Between the two stages of a vane vacuum pump, one plate carries the inner journals and passes gas from stage to stage.

Datum: rotor axis; x across, y up, mm.
- Bushes: two, bronze, 16 x 22 x 10, one from each face; up to 160 N each. The rotors' tongue and fork turn in oil between them and need 5.4 of length.
- Gas: the first stage delivers at (17, 27), the second draws 0.82 L/s at (−17, 27), both through ports 12 wide.
- Stators: M4 screws at (−35, 34) and (25, −42) from both sides, entering 7.
- M6 ties pass at (±37, 20) and (±36, −41).
- Oil gallery, 4.5, at (0, −48): supplies the bushes and a trickle to the first stage (rotor 64, bore 74 centred 5 lower).
- Top, y 41: stator oil wells are joined by a gutter 6 x 3 at x 9.
- Yearly need: 3,000.

The thickness follows from what sits on the axis: two 10 mm bushes, each 0.3 mm below its face so that no rotor rubs on it, and 5.4 mm for tongue and fork. That makes 26 mm. The plate is sand cast iron with both faces ground, since they seal against stators and rotor ends without gaskets.

Gas has to cross from the +x side of one face to the −x side of the other. Straight drilling does it: a 9 mm hole from the plate's side, with a 10 mm mouth from each face. The side opening is tapped M10 and plugged. At 0.82 L/s the gas moves at 820,000 / 64 mm² = 13 m/s.

A riser from the keel crosses the gallery and floods the space between the bushes. From it a 3 mm hole leads to the first-stage face. There a groove 1.5 mm wide and only 0.4 mm deep runs under the rotor's end and meters the oil; its flow is still to be tested.

The model, in CadQuery:

```python
"""Centre plate."""

import cadquery as cq

PITCH = {3: 0.5, 4: 0.7, 5: 0.8, 6: 1, 10: 1, 12: 1.5, 16: 1.5, 22: 1.5}
STATOR_TAP = (9, 13)
RISER_TAP = 7.5
CLEAR = {3: 3.4, 4: 4.5, 5: 5.5, 6: 6.6}
CENTRE_T = 26
CORE_HALF, CORE_TOP, CORE_BOTTOM, IRON_STOCK = 44, 41, -49, 2
TIES = [(-37, 20), (37, 20), (36, -41), (-36, -41)]
STATOR_SCREWS = [(-35, 34), (25, -42)]
KEEL_W = 14
KEEL_Y = -59
GALLERY = (0, -48)
GALLERY_D = 4.5
BUSH_D = 22
SUCTION, DELIVERY = -1, 1  # sides of the sealing line
PORT_X = 17
MOUTH_Y = 29
PASSAGE_D = 9
PASSAGE_Y, PASSAGE_L, PASSAGE_TAP, PASSAGE_MOUTH = 31, CORE_HALF + PORT_X, 12, (PASSAGE_D + 1, CENTRE_T / 2 + 5)
WELL_X = 9
GUTTER_W = 6
GUTTER_DEEP = 3
OIL_WAY, METER_W, METER_R, METER_END, METER_DEEP = 3, 1.5, 45, (33.5, 5), 0.4
NOZZLE = (0, -26)


def bore(face, places, d, depth):
    """Cutter for round holes; a negative depth runs against the normal of the face."""
    return face.pushPoints(places).circle(d / 2).extrude(depth, combine=False)


def tapped(face, places, d, depth, drilled):
    return bore(face, places, d, depth).union(bore(face, places, d - PITCH[d], drilled))


def iron_block(thickness):
    """A plate of the core as cast, parted in the middle, with stock on both faces and on top."""
    top = CORE_TOP + IRON_STOCK
    outline = (
        cq.Sketch()
        .polygon([
            (-CORE_HALF, CORE_BOTTOM),
            (-KEEL_W / 2, CORE_BOTTOM),
            (-KEEL_W / 2, KEEL_Y),
            (KEEL_W / 2, KEEL_Y),
            (KEEL_W / 2, CORE_BOTTOM),
            (CORE_HALF, CORE_BOTTOM),
            (CORE_HALF, top),
            (-CORE_HALF, top),
            (-CORE_HALF, CORE_BOTTOM),
        ])
        .vertices()
        .filter(lambda corner: corner.Center().y < 0 and abs(corner.Center().x) > KEEL_W)
        .fillet(8)
        .reset()
        .vertices()
        .filter(lambda corner: corner.Center().y > CORE_TOP or abs(corner.Center().x) < KEEL_W)
        .fillet(3)
        .reset()
    )
    return (
        cq.Workplane("XY", origin=(0, 0, thickness / 2))
        .placeSketch(outline)
        .extrude(thickness / 2 + IRON_STOCK, both=True, taper=1)
    )


def core_plate(thickness):
    machined = (
        cq.Workplane("XY")
        .box(4 * CORE_HALF, 4 * CORE_HALF, thickness, centered=(True, False, False))
        .translate((0, CORE_TOP - 4 * CORE_HALF, 0))
    )
    return iron_block(thickness).intersect(machined)


def bearing_plate(thickness, riser_z):
    bottom = cq.Workplane("XY")
    keel = cq.Workplane("XZ", origin=(0, KEEL_Y, riser_z))
    return (
        core_plate(thickness)
        .cut(bore(bottom, [(0, 0)], BUSH_D, thickness))
        # lead-in for the bush at both ends
        .faces("<Z or >Z")
        .edges(cq.selectors.BoxSelector((-1, -1, -1), (1, 1, thickness + 1)))
        .chamfer(0.5)
        .cut(tapped(keel, [(0, 0)], 5, -RISER_TAP, KEEL_Y))
    )


def meter_groove():
    return (
        cq.Workplane("XY")
        .moveTo(*NOZZLE)
        .radiusArc(METER_END, -METER_R)
        .offset2D(METER_W / 2)
        .extrude(METER_DEEP)
    )


bottom = cq.Workplane("XY")
top = cq.Workplane("XY", origin=(0, 0, CENTRE_T))

plate = (
    bearing_plate(CENTRE_T, CENTRE_T / 2)
    .cut(bore(bottom, TIES, CLEAR[6], CENTRE_T))
    .cut(bore(bottom, [GALLERY], GALLERY_D, CENTRE_T))
)

for face, inward, side in ((bottom, 1, DELIVERY), (top, -1, SUCTION)):
    mouth_d, mouth_depth = PASSAGE_MOUTH
    tap, drilled = STATOR_TAP
    plate = plate.cut(bore(face, [(side * PORT_X, MOUTH_Y)], mouth_d, inward * mouth_depth))
    plate = plate.cut(tapped(face, STATOR_SCREWS, 4, inward * tap, inward * drilled))

plate = plate.cut(bore(bottom, [NOZZLE], OIL_WAY, CENTRE_T / 2)).cut(meter_groove())

gutter = (
    cq.Workplane("XY")
    .box(GUTTER_W, GUTTER_DEEP, CENTRE_T, centered=(True, False, False))
    .translate((WELL_X, CORE_TOP - GUTTER_DEEP, 0))
)
plate = plate.cut(gutter)

# passage between the stages, plugged
flank = cq.Workplane("YZ", origin=(CORE_HALF, PASSAGE_Y, CENTRE_T / 2))
drill_point = cq.Solid.makeCone(
    PASSAGE_D / 2,
    0,
    0.3 * PASSAGE_D,
    pnt=cq.Vector(CORE_HALF - PASSAGE_L, PASSAGE_Y, CENTRE_T / 2),
    dir=cq.Vector(-1, 0, 0),
)
plate = plate.cut(tapped(flank, [(0, 0)], 10, -PASSAGE_TAP, -PASSAGE_L)).cut(cq.Workplane(obj=drill_point))

result = plate
```
